In a cassette elevator, a ten-core flat cable runs from the fixed frame to the moving platform, and this part holds its fixed end. Take the middle of the frame's flat web as datum, at the height of two holes for M4 screws that come from behind at x = 8 and 33 mm. The cable's clamp, 27 × 10 mm with M3 screws 19 mm apart, must sit 30 mm in front of the web at x = 43.5, 9 mm below the datum. A rib 10 mm wide and 18 mm high stands from x = 45 to 55. A drive nut 34 mm across travels past, its axis at x = 10 and 29 mm in front of the web. Expect a 50 N tug on the cable, in clean indoor air; 120 are needed a year.

The clamp's seat lies partly over the rib, and the nut sweeps past in front of one screw hole, so the part becomes a stepped block that goes under one and over the other. It is milled from 6061 bar and chromated. The low foot is 8 mm thick and stays 4 mm below the passing nut. At x = 29, 2 mm beyond the nut's edge, it steps up to 30 mm. From there an arm 11.5 mm thick reaches over the rib with 0.5 mm of play, so that the block seats on the web alone.

The M4 screws enter from behind into threads in the block, so no heads stand in the nut's way. An upward tug of 50 N, 30 mm out, tips the block about its top edge, 7 mm above the screws: 50 × 30/7 = 214 N, shared by two M4. The clamp's M3 threads are 7 mm deep and end within the block.

CAD program (build123d, mm):

```python
"""Ribbon anchor."""

from dataclasses import dataclass
from math import radians, tan
from build123d import *

X, Y, Z = Vector(1, 0, 0), Vector(0, 1, 0), Vector(0, 0, 1)
PITCH = {2.5: 0.45, 3: 0.5, 4: 0.7, 5: 0.8, 8: 1, 12: 1}  # M8 and M12 are fine threads
CLEAR = {2.5: 2.9, 3: 3.4, 4: 4.5, 5: 5.5}
SUNK = 0.2  # countersunk heads lie this far under the face
DRILL_POINT = 140


@dataclass
class Holes:
    """Like holes in one piece: where they enter, the way in, their diameter and depth."""
    name: str
    at: list
    way: Vector
    d: float
    depth: float
    kind: str = "drilled"  # or tapped, reamed, slotted
    blind: float = 0  # how much further the drill goes in a blind hole
    mouth: float = 0  # diameter of a 90 degree countersink
    counterbore: tuple = (0, 0)  # diameter, depth
    slide: Vector = None  # of a slot, from the centre of one end to that of the other

    @property
    def core(self):
        if self.kind == "reamed":
            return round(self.d - 0.2, 1)
        return self.d - PITCH[self.d] if self.kind == "tapped" else self.d

    @property
    def point(self):
        return self.core / 2 / tan(radians(DRILL_POINT / 2))

    def seats(self, place=Location(), proud=0):
        """Where the screws or pins of these holes bear, with z pointing out."""
        down = self.counterbore[1] + (SUNK if self.mouth and self.kind == "drilled" else 0) - proud
        return [place * Plane(Vector(p) + self.way * down, z_dir=-self.way).location for p in self.at]

    def exits(self, place, other=Location()):
        """Where the holes come out, in the coordinates of the piece that lies behind them."""
        return [(other.inverse() * place * Pos(Vector(p) + self.way * self.depth)).position for p in self.at]

    def threads(self):
        return [thread(False, self.d, Vector(p) + self.way * self.counterbore[1], Vector(p) + self.way * self.depth) for p in self.at]


def clearance(name, at, way, screw, depth, **more):
    return Holes(name, at, way, CLEAR[screw], depth, **more)


def tapped(name, at, way, screw, depth, blind=3, **more):
    """blind: pitches of drilled hole under the thread; 0 for a hole that goes through."""
    return Holes(name, at, way, screw, depth, "tapped", blind * PITCH[screw], **more)


def thread(male, d, start, end):
    return {"male": male, "d": d, "pitch": PITCH[d], "from": list(start), "to": list(end)}


SPINE_W = 110
SPINE_T = 12
RIB_W = 10
RIB_H = 18
RIB_X = (SPINE_W - RIB_W) / 2
ANCHOR_SCREW_X, ANCHOR_SCREW_Z = (8, 33), -171
SHROUD_BACK = 148.5
SHROUD_T = 1.5
RIBBON_X = 43.5
CLAMP_T = 4
CLAMP_PITCH = 19
ANCHOR_X, ANCHOR_Z, ANCHOR_STEP_X, ANCHOR_LOW, ANCHOR_HIGH, ANCHOR_PLAY, FIXED_CLAMP_Z = (2, 57), (-186, -164), 29, 8, 30, 0.5, -180
MOVING_CLAMP_Z = -254
ANCHOR = Pos(0, SPINE_T, ANCHOR_SCREW_Z)
CLAMPS = [Plane((RIBBON_X, y, z), x_dir=X, z_dir=Y).location
          for y, z in ((SPINE_T + ANCHOR_HIGH, FIXED_CLAMP_Z), (SHROUD_BACK + SHROUD_T, MOVING_CLAMP_Z))]


def row(count, pitch):
    return [(k - (count - 1) / 2) * pitch for k in range(count)]


CLAMP_HOLES = clearance("clamp screws", [(x, 0, CLAMP_T) for x in row(2, CLAMP_PITCH)], -Z, 3, CLAMP_T)
ANCHOR_HOLES = [
    tapped("spine screws", [(ANCHOR_SCREW_X[0], 0, 0)], Y, 4, ANCHOR_LOW, blind=0),
    tapped("spine screws", [(ANCHOR_SCREW_X[1], 0, 0)], Y, 4, 9),
    tapped("clamp screws", CLAMP_HOLES.exits(CLAMPS[0], ANCHOR), -Y, 3, 7)]


def turned(profile):
    """A solid of revolution about z from its (radius, z) corners."""
    with BuildPart() as part:
        with BuildSketch(Plane.XZ):
            Polygon(*profile, align=None)
        revolve(axis=Axis.Z)
    return part.part


def drill(*groups):
    """Cuts groups of holes from the piece being built."""
    for g in groups:
        if g.slide:
            for width, depth in [(g.d, g.depth), g.counterbore][:2 if g.counterbore[0] else 1]:
                with BuildSketch(*[Plane(p, x_dir=g.slide, z_dir=g.way) for p in g.at]) as slots:
                    SlotCenterToCenter(g.slide.length, width)
                extrude(slots.sketch, amount=depth, dir=g.way, mode=Mode.SUBTRACT)
            continue
        r, (bore_d, bore_depth) = g.d / 2, g.counterbore
        mouth = [(g.mouth / 2, 0), (r, r - g.mouth / 2)] if g.mouth else [(bore_d / 2, 0), (bore_d / 2, -bore_depth), (r, -bore_depth)] if bore_d else [(r, 0)]
        bottom = -g.depth - g.blind
        end = [(g.core / 2, -g.depth), (g.core / 2, bottom), (0, bottom - g.point)] if g.blind else [(0, -g.depth)]
        tool = turned([(0, 0), *mouth, (r, -g.depth), *end])
        with Locations(*[Plane(p, z_dir=-g.way).location for p in g.at]):
            add(tool, mode=Mode.SUBTRACT)


def span(xs, ys, radius=0, mode=Mode.ADD):
    """A rectangle between two x and two y, in the sketch being drawn."""
    with Locations((sum(xs) / 2, sum(ys) / 2)):
        size = abs(xs[1] - xs[0]), abs(ys[1] - ys[0])
        return RectangleRounded(*size, radius, mode=mode) if radius else Rectangle(*size, mode=mode)


def at_y(y):
    """The plane of x and z at that y."""
    return Plane.XZ.offset(-y)


height = [z - ANCHOR_SCREW_Z for z in ANCHOR_Z]
with BuildPart() as part:
    with BuildSketch(at_y(0)):
        span(ANCHOR_X, height)
    extrude(amount=ANCHOR_LOW, dir=Y)
    with BuildSketch(at_y(0)):
        span((ANCHOR_STEP_X, ANCHOR_X[1]), height)
    extrude(amount=ANCHOR_HIGH, dir=Y)
    with BuildSketch(at_y(0)):  # it reaches over the spine's rib
        span((RIB_X - RIB_W / 2 - ANCHOR_PLAY, ANCHOR_X[1]), height)
    extrude(amount=RIB_H + ANCHOR_PLAY, dir=Y, mode=Mode.SUBTRACT)
    drill(*ANCHOR_HOLES)

result = part.part
```
